A toy arm's wrist is tilted by a water cylinder that lies inside a hollow link, made in two halves that close round it. Design the cylinder's body; its piston should be visible.

The link grips it between two ribs whose faces are 8.9 mm apart. The front rib, our datum, bears on the end of a snap-on cap. The cap is 1.4 mm thick, with a 6 mm skirt, 13.3 mm across inside, and catches closing to 12.5 mm, 2.95 mm from its inner face. The rear rib is 1.3 mm thick, with a 12.55 mm hole and a notch below it, 1.85 mm wide and 1.2 mm deep. Behind that the link runs on as an opaque shell to an end wall with the same 12.55 mm hole, whose back is 26 mm behind the datum. A slot 6.4 mm wide opens the shell's top as far as 20 mm behind the datum. Then there is free space.

The piston, 9 mm long and for a 10.2 mm bore, has its nose, 4.4 mm across, 27 mm behind the datum when out and 62 mm when in. A 2 mm bore tube comes from behind and must not twist the body. Pressure is 2 bar, 7 at worst. 60,000 a year.

The link already clamps the cap, so the body needs no pivots. A flange just behind the cap's skirt fills the rest of the 8.9 mm between the ribs, but for 0.2 mm of play. It takes the push, 0.7 x 82 = 57 N at 7 bar, straight into the rear rib.

The pulling tube could turn a round body. A key under the barrel, 1.6 mm wide and 1.1 mm high, sits in the rib's notch and stops that.

The barrel is injection moulded in translucent polypropylene, 12.4 mm outside with a 1.1 mm wall. It runs far out of the link, where the whole piston shows over 27 of its 35 mm of travel. Fully out, it is hidden in the link but for about 1 mm of its nose and, through the slot, 2 mm of its back. There the piston is not visible enough, and no change to the barrel helps: the link's slot must run on to the end wall. The barbed nipple stands on the closed end, in line with the arriving tube, 2.2 mm off the axis so that the piston's nose can't shut the port.

Two side cores form bore and port. The bore is nearly parallel for the seal, with more draft only toward its closed end.

The part in build123d (millimetres):

```python
"""Tilt barrel. A key under it, behind the flange, keeps it from turning in the top link.
x runs forward along the axis, from near the closed end to the cap, and y up. The brief's datum is at x = 60.8."""

from math import atan2, cos, radians, sin, tan
from build123d import *

WALL = 1.1
DRAFT = 1
BOSS_DRAFT = 0.5
ARM_BORE = 10.2
BORE_DRAFT, BORE_TAPERED = 0.05, 0.22  # along most of the seal's travel; the share at the closed end that has a boss's draft
FLOOR_X = -1.6  # the inside of a barrel's closed end
PISTON_LENGTH = 9
TILT_STROKE = 52
CAP_SKIRT = 6
CAP_BEAD = 0.4
CAP_CATCH = 2.95
NIPPLE_D = 2.8
NIPPLE_BARB = 0.2
NIPPLE_BORE = 1.25
NIPPLE_LENGTH = 5.5
TAIL_PORT = 2.2  # off the axis, so that the piston's nose can't shut it
TILT_KEY = (1.6, 1.1, 3)


def rect(x0, y0, x1, y1, r=0):
    return [(x0, y0, r), (x1, y0, r), (x1, y1, r), (x0, y1, r)]


def slot(x, y, w, h, r=0):
    return rect(x - w / 2, y - h / 2, x + w / 2, y + h / 2, r)


def outline(points, inset=0.0, z=0.0):
    """The sketch through corners (x, y) or (x, y, radius) at height z, drawn in by inset: one for all sides, or one for each."""
    insets = inset if isinstance(inset, list) else [inset] * len(points)
    corners = [Vector(p[0], p[1], z) for p in points]
    hand = 1 if sum(a.cross(b).Z for a, b in zip(corners, corners[1:] + corners[:1])) > 0 else -1
    bends = []
    for k, corner in enumerate(corners):
        come, go = (corner - corners[k - 1]).normalized(), (corners[(k + 1) % len(corners)] - corner).normalized()
        turn = atan2(come.cross(go).Z, come.dot(go))
        corner += (go * insets[k - 1] - come * insets[k]) * (hand / sin(turn)) if abs(turn) > 1e-6 else Vector(0, 0, hand).cross(go) * insets[k]
        if len(points[k]) > 2 and points[k][2]:
            r = max(points[k][2] - insets[k] * (1 if turn * hand > 0 else -1), 0.2)
            leg = r * tan(abs(turn) / 2)
            bends.append((corner - come * leg, corner + (go - come).normalized() * (r / cos(turn / 2) - r), corner + go * leg))
        else:
            bends.append((corner,))
    edges = []
    for bend, after in zip(bends, bends[1:] + bends[:1]):
        edges += [Edge.make_three_point_arc(*bend)] if len(bend) > 1 else []
        edges += [Edge.make_line(bend[-1], after[0])] if (after[0] - bend[-1]).length > 1e-6 else []
    return Face(Wire(edges))


def prism(points, z0, z1, inset=0.0, draft=DRAFT, edge=0.0, bevel=(0, 0), at=Plane.XY):
    """A sketch drawn from z0 to z1, leaning in by the draft. Its far edge is rounded, only broken if that is 1 or less, or bevelled (high, wide)."""
    edge, bevel = (0, (0.6 * edge, 0.6 * edge)) if 0 < edge <= 1 else (edge, bevel)
    way, lean = (1 if z1 > z0 else -1), tan(radians(draft))
    knee = z1 - way * bevel[0]
    levels = [(z0, inset), (knee, inset + lean * abs(knee - z0))]
    levels += [(z1, levels[1][1] + bevel[1])] if bevel[0] else []
    solid = Solid.make_loft([outline(points, i, z).outer_wire() for z, i in levels], ruled=True)
    if edge:
        solid = solid.fillet(edge, solid.faces().sort_by(Axis.Z)[-1 if way > 0 else 0].edges())
    return at * solid


def turned(profile, axis=Axis.Z, at=(0, 0, 0)):
    """A profile of (radius, place along the axis) or (radius, place, corner radius), revolved about Z or X."""
    section = Plane.XZ * outline(profile) if axis == Axis.Z else outline([(p[1], p[0], *p[2:]) for p in profile])
    return Pos(*at) * Solid.revolve(section, 360, axis)


def post(spot, d, z0, z1, draft=BOSS_DRAFT, tip=0.0, at=Plane.XY):
    """A round post, or the pin that cores a hole: d across at z0, with a chamfer at its tip."""
    way, r = (1 if z1 > z0 else -1), d / 2 - abs(z1 - z0) * tan(radians(draft))
    end = [(r, z1 - way * tip), (r - tip, z1)] if tip else [(r, z1)]
    return at * turned([(0, z0), (d / 2, z0), *end, (0, z1)], at=(*spot, 0))


def cut(*tools):
    add(list(tools), mode=Mode.SUBTRACT)


def pad(*sizes, **named):
    add(prism(*sizes, **named))


UPWARD = Plane.ZX  # its z is a cylinder's +y


def mouth_x(stroke):
    return FLOOR_X + PISTON_LENGTH + stroke


def barrel_bore(bore, stroke):
    """The polished side core of a barrel, with its shank. It is all but parallel, for the seal's sake."""
    r, mouth = bore / 2, mouth_x(stroke)
    knee = FLOOR_X + BORE_TAPERED * (mouth - FLOOR_X)
    narrow = r - (mouth - knee) * tan(radians(BORE_DRAFT))
    return turned([(0, FLOOR_X), (narrow - (knee - FLOOR_X) * tan(radians(BOSS_DRAFT)), FLOOR_X + 0.2), (narrow, knee), (r, mouth - 1.3), (r + 0.3, mouth), (r + 0.3, mouth + 30), (0, mouth + 30)], Axis.X)


def barrel_tube(bore, stroke, capped=True):
    """A barrel's outside: rounded foot, and at the mouth a flange and the bead that its cap snaps over."""
    r, mouth, foot = bore / 2 + WALL, mouth_x(stroke), FLOOR_X - WALL
    flange, catch = mouth - CAP_SKIRT, mouth - CAP_CATCH
    neck = [(r, flange - 1.3), (r + 1.2, flange - 1.25), (r + 1.2, flange - 0.1), (r, flange - 0.05), (r, catch + 0.05), (r + CAP_BEAD, catch + 0.1), (r + CAP_BEAD, catch + 0.8), (r, mouth - 1)]
    add(turned([(0, foot), (r - 0.7, foot + 0.2), (r, foot + 0.9), *(neck if capped else []), (r, mouth), (0, mouth)], Axis.X))


def nipple_skin(root, way, sunk):
    """(radius, place) along a barbed nipple, from within the wall to its tip."""
    r, barb = NIPPLE_D / 2, NIPPLE_LENGTH - 2.4
    return [(radius, root + way * out) for radius, out in ((0, -sunk), (r + 0.5, -sunk), (r + 0.45, 0.6), (r, 0.65), (r - 0.02, barb), (r + NIPPLE_BARB - 0.02, barb + 0.1), (r - 0.2, NIPPLE_LENGTH), (0, NIPPLE_LENGTH))]


def tail_ports(spots):
    """The side core whose pins bore the nipples on a barrel's foot, at places (y, z)."""
    tip = FLOOR_X - WALL - NIPPLE_LENGTH
    return prism(slot(0, 0, 10, 10, 1), tip - 30, tip, at=Plane.YZ) + [post(spot, NIPPLE_BORE + 0.1, tip - 0.5, FLOOR_X + 0.5, at=Plane.YZ) for spot in spots]


def tail_nipples(spots):
    add([turned(nipple_skin(FLOOR_X - WALL, -1, 0.5), Axis.X, (0, *spot)) for spot in spots])
    cut(tail_ports(spots))


(wide, high, long), r, flange = TILT_KEY, ARM_BORE / 2 + WALL, mouth_x(TILT_STROKE) - CAP_SKIRT - 0.7
with BuildPart() as barrel:
    barrel_tube(ARM_BORE, TILT_STROKE)
    pad(slot(0, flange - long / 2, wide, long), 0.5 - r, -r - high, at=UPWARD)
    tail_nipples([(0, TAIL_PORT)])
    cut(barrel_bore(ARM_BORE, TILT_STROKE))

result = barrel.part
```
